Design the 231 V coil for one phase of a 1000 kVA transformer. It carries 1443 A continuously, and 24 kA for 2 s in a short circuit, with a 61 kA first peak. The core gives 15.4 V a turn.

From the limb's axis:
- It is wound on a former whose outside has two half circles of radius 113, centred 70 in front of and behind the axis. A flat in front carries the inner connection bar, 100 wide, whose outer face is at 173.
- The outer connection bar's back face is at 207 in front.
- Elsewhere the coil may reach radius 160.
- Coil height is 910, pressed at both ends by supports; keep copper at least 25 from the ends.

Air at up to 40 °C rises past it; the winding may be 100 K warmer. 900 a year.

231 V at 15.4 V a turn makes 15 turns. One sheet of copper foil, 850 x 1 mm, forms each turn: 1443/850 = 1.7 A/mm². Its full height leaves 30 mm at each end, and the current can spread over the height by itself. At 24 kA for 2 s it warms by only about 11 K. Strips of glass prepreg, as thick as the foil and wound in beside it, fill the 30 mm at each end and, once cured, carry the pressure of the supports; they are parts of their own and not drawn here.

A 0.2 mm prepreg film insulates the turns and, once cured, bonds them. Five turns make a stiff pack 6 mm thick, which helps against the inward pressure of the peak, about 0.7 MPa.

Three packs with two 12 mm air ducts reach radius 155. Without the ducts only the inner and outer faces would give off heat. In front the ducts narrow to 8 mm, so that 3 × 6 + 2 × 8 = 34 mm just fills the space between the bars. There the foil crosses each duct at a slant, unbroken, to start the next pack.

The part in build123d (millimetres):

```python
"""LV winding."""

import math
from build123d import *

PITCH = 525
LV_TURNS, LV_FOIL = 15, (850, 1)
COIL_ARC_Y = 70
LV_R, LV_FLAT_Y = 113, 173
FOIL_H, FOIL_T = LV_FOIL[0], LV_FOIL[1] + 0.2  # with its layer insulation, a prepreg film that bonds the turns
LV_PACK = LV_TURNS / 3 * FOIL_T
LV_DUCT = 12
LV_PACKS = [k * (LV_PACK + LV_DUCT) for k in range(3)]
FOIL_CROSSING = 30
STICK_W = 8
LV_FLATS = [LV_FLAT_Y + k * (LV_PACK + STICK_W) for k in range(3)]  # the ducts are held open by sticks of 12 x 8, which lie on their sides between the bars
LV_FLAT_DUCTS = [y - STICK_W / 2 for y in LV_FLATS[1:]]
BAR_W = 100
BAR_EDGE_R = 1


def oblong(radius):
    with BuildSketch() as outline:
        SlotCenterToCenter(2 * COIL_ARC_Y, 2 * radius, rotation=90)
    return outline.sketch


def nosed_oblong(radius, arc_y, nose_w, nose_y):
    """An oblong with a flat nose toward +y, whose flanks run tangent into the arc."""
    corner = Vector(nose_w / 2, nose_y - arc_y)
    angle = math.atan2(corner.Y, corner.X) - math.acos(radius / corner.length)
    x, y = radius * math.cos(angle), arc_y + radius * math.sin(angle)
    with BuildSketch() as outline:
        with BuildLine():
            CenterArc((0, -arc_y), radius, 180, 180)
            for s in (-1, 1):
                Line((s * radius, -arc_y), (s * radius, arc_y))
                RadiusArc((s * radius, arc_y), (s * x, y), -s * radius)
            Polyline((x, y), (nose_w / 2, nose_y), (-nose_w / 2, nose_y), (-x, y))
        make_face()
    return outline.sketch


def lv_outline(radius, flat_y):
    """A layer of the LV coil: an oblong with a flat in front, as wide as the bars."""
    flat = flat_y - COIL_ARC_Y
    blend_r = (radius ** 2 - flat ** 2 - (BAR_W / 2) ** 2) / (2 * (radius - flat))
    with BuildSketch() as outline:
        if blend_r > 0:
            add(oblong(radius))
            with Locations((0, -flat_y)):
                Rectangle(PITCH, PITCH, align=(Align.CENTER, Align.MAX), mode=Mode.SUBTRACT)
            fillet(outline.vertices().group_by(Axis.Y)[0], blend_r)
        else:
            # The bar's edges stand out of the arc, and the layer is drawn over them
            add(nosed_oblong(radius - BAR_EDGE_R, COIL_ARC_Y, BAR_W - 2 * BAR_EDGE_R, flat_y - BAR_EDGE_R), rotation=180)
            offset(amount=BAR_EDGE_R)
    return outline.sketch


def lv_ring(radius, flat_y, thickness):
    """What is wound onto that layer."""
    layer = lv_outline(radius, flat_y)
    with BuildSketch() as ring:
        add(layer)
        offset(amount=thickness)
        add(layer, mode=Mode.SUBTRACT)
    return ring.sketch


def lv_pack(k):
    return lv_ring(LV_R + LV_PACKS[k], LV_FLATS[k], LV_PACK)


with BuildPart() as winding:
    with BuildSketch():
        for k in range(len(LV_PACKS)):
            add(lv_pack(k))
        # The foil crosses each duct between the two bars
        with Locations([(0, -y) for y in LV_FLAT_DUCTS]):
            Rectangle(2 * (STICK_W + LV_PACK), FOIL_T, rotation=FOIL_CROSSING)
    extrude(amount=FOIL_H / 2, both=True)

result = winding.part
```
